Background: in a hand press for burgers, this part carries the palm's push from a cap down to a pressing disc. Heights are from the disc's back.

Requirements:
- Disc: 1.5 mm thick with a 9 mm centre hole, below height 0. The food face must end up flush.
- Cap: its flat inner face sits at 95.8 mm. A fixed M6 × 1 stud points down from it, 10 mm long overall. Its first 1 mm is a 7.5 mm flange, and the thread starts 2 mm from the cap.
- The cap comes off by hand for washing. Its stud must not carry the push.
- Guide: 10.2 mm bore, 35 mm long, in which this part slides and turns.
- A return spring of 10.5 mm inside diameter surrounds it above the guide.
- Push 200 N; the spring pushes the cap away with up to 21 N.
- Meat juices and dishwasher.
- 50,000 a year.

Bright 304 bar of 10 mm h9 runs in the 10.2 mm guide as drawn, so the shank needs no turning, only a polish. It is 95.8 mm long from shoulder to cap.

At the top, a recess 8 mm wide and 2 mm deep swallows the stud's flange and run-out. The cap then rests on the rod's end face, not on the stud. With a 0.3 mm outer chamfer that face runs from 8 to 9.4 mm, 19 mm², and 200 N loads it to about 10 MPa. A thinner bar would leave hardly any face.

The M6 thread reaches 12 mm down and engages about 7 mm of stud. The tapping hole goes three pitches deeper for the tap, and the recess's drilled cone leads the stud in.

At the bottom, an 8.9 mm spigot as long as the disc is thick centres it. The narrow shoulder sets it square and can melt into the weld. All cuts are made on a bar lathe, close to the collet.

The model, in OpenSCAD:

```openscad
// Rod.

$fn = 96;

HEIGHT = 142;
RING_H = 45;
SEAT_PLAY = 0.1;  // of a turned end in its punched hole
ROD_D = 10;  // bright bar h9, left as drawn
ROD_CHAMFER = 0.3;
DISC_T = 1.5;
DISC_HOLE = 9;
CAP_T = 1.2;  // a hollow shell
STUD_M = 6;  // weld stud ISO 13918 PT, M6 x 10, inside the cap
STUD_PITCH = 1;
STUD_NECK_L = 2;
SPIGOT_D = DISC_HOLE - SEAT_PLAY;  // centres the disc; its shoulder is narrow enough to melt into the welds
RECESS_D = 8;  // clears the flange of the ISO 13918 stud, so that the cap bears on the rod's end
RECESS_H = STUD_NECK_L;  // keeps the rod's thread off the stud's run-out; the drill's cone leads the stud in
THREAD_L = 12;  // M6 x 1, from the rod's end; the stud engages 7
TAP_DRILL_D = STUD_M - STUD_PITCH;
TAP_DRILL_L = THREAD_L + 3 * STUD_PITCH;
DRILL_POINT = 140;  // degrees
CAP_SEAT = HEIGHT - CAP_T;
ROD_L = CAP_SEAT - RING_H;  // from the disc's back to the cap
EPS = 0.01;

function point_length(d) = d / 2 / tan(DRILL_POINT / 2);

module drill(d, depth) {
    translate([0, 0, ROD_L])
        rotate_extrude()
            polygon([
                [0, EPS],
                [d / 2, EPS],
                [d / 2, -depth],
                [0, -depth - point_length(d)]
            ]);
}

module blank() {
    rotate_extrude()
        polygon([
            [0, -DISC_T],
            [SPIGOT_D / 2, -DISC_T],
            [SPIGOT_D / 2, 0],
            [ROD_D / 2, 0],
            [ROD_D / 2, ROD_L - ROD_CHAMFER],
            [ROD_D / 2 - ROD_CHAMFER, ROD_L],
            [0, ROD_L]
        ]);
}

module rod() {
    difference() {
        blank();
        translate([0, 0, ROD_L - THREAD_L])
            cylinder(d = STUD_M, h = THREAD_L + EPS);
        drill(RECESS_D, RECESS_H);
        drill(TAP_DRILL_D, TAP_DRILL_L);
    }
}

rod();
```
